The upper end stop of a lift. A piston inside a tube runs up against this piece, which also holds the upper end switch.
- Tube bore: 144. A column, 110 across, slides through the middle.
- Three upright rods on a 130 circle, at 60°, 180° and 300°, end in M8 studs on 10 mm shoulders. Posts, 12 across, screw down on to the studs.
- Piston: it meets the underside with up to 600 N, shared by three places midway between the rods.
- Switch: an M8x1 barrel on the same circle, at 120°, looking down at a magnet in the piston.
- The switch's 3 mm lead goes back down at 85°, on the same circle.
- Dry, clean surroundings.
- 100 a year.

The piece fills the space between column and tube, so it is a flat ring: 142.6 outside and 113 inside. That leaves 0.7 to the tube and 1.5 to the column.

Aluminium doesn't draw off the magnet's field as steel would. A laser cuts the ring from 5 mm sheet; drilling and tapping follow. Five millimetres give the M8x1 switch four turns with its face sunk by 1, out of the piston's way, and a nut locks it. That nut, 13 across flats, must end up with a flat towards the tube: a corner would reach 72.5 from the axis, 0.5 into the tube's wall.

Three 8.3 holes fit over the studs, and the posts clamp the ring on the rods' shoulders. A 6 mm hole takes the lead's grommet.

The weakest section is at a stud, where 6.5 of the 14.8 width remain. Each third carries 200 N midway between two rods, and bows out from the straight line between them, which adds to the bending. On a ring of radius 65 that makes 200 / 2 × 65 × tan 30° = 3.75 Nm at each rod. On 27 mm³ that is 139 MPa, or about 150 where the clamped rods also keep the ring from twisting, against a yield of about 195 for 5052-H32.

The part in FreeCAD (millimetres):

```python
"""Stop ring."""

import math
import FreeCAD as App
import Part
from FreeCAD import Vector

MAST_D = 150
MAST_WALL = 3
COLUMN_D = 110
IN_MAST = MAST_D - 2 * MAST_WALL - 1.4  # goes into any bore that the drawn tube comes with
ROD_PCD = 130
STOP_RING_T = 5
SENSOR_ANGLE = 120
LEAD_ANGLE = 85
ROD_ANGLE = 60  # of the first rod


def polar(r, angle):
    return r * math.cos(math.radians(angle)), r * math.sin(math.radians(angle))


def circle_of(pcd, count, start=0):
    return [polar(pcd / 2, start + 360 * k / count) for k in range(count)]


RODS = circle_of(ROD_PCD, 3, ROD_ANGLE)


def ring(outside, bore, z0, z1):
    body = Part.makeCylinder(outside / 2, z1 - z0, Vector(0, 0, z0))
    return body.cut(Part.makeCylinder(bore / 2, z1 - z0 + 1, Vector(0, 0, z0 - 0.5)))


def holes(points, d, depth):
    """Cutters for through holes, 0.5 proud of both faces."""
    return [Part.makeCylinder(d / 2, depth + 1, Vector(x, y, -depth - 0.5)) for x, y in points]


stop = ring(IN_MAST, COLUMN_D + 3, -STOP_RING_T, 0)
cutters = holes(RODS, 8.3, STOP_RING_T)
cutters += holes([polar(ROD_PCD / 2, SENSOR_ANGLE)], 8, STOP_RING_T)
cutters += holes([polar(ROD_PCD / 2, LEAD_ANGLE)], 6, STOP_RING_T)
for cutter in cutters:
    stop = stop.cut(cutter)

result = stop
Part.show(result)
```
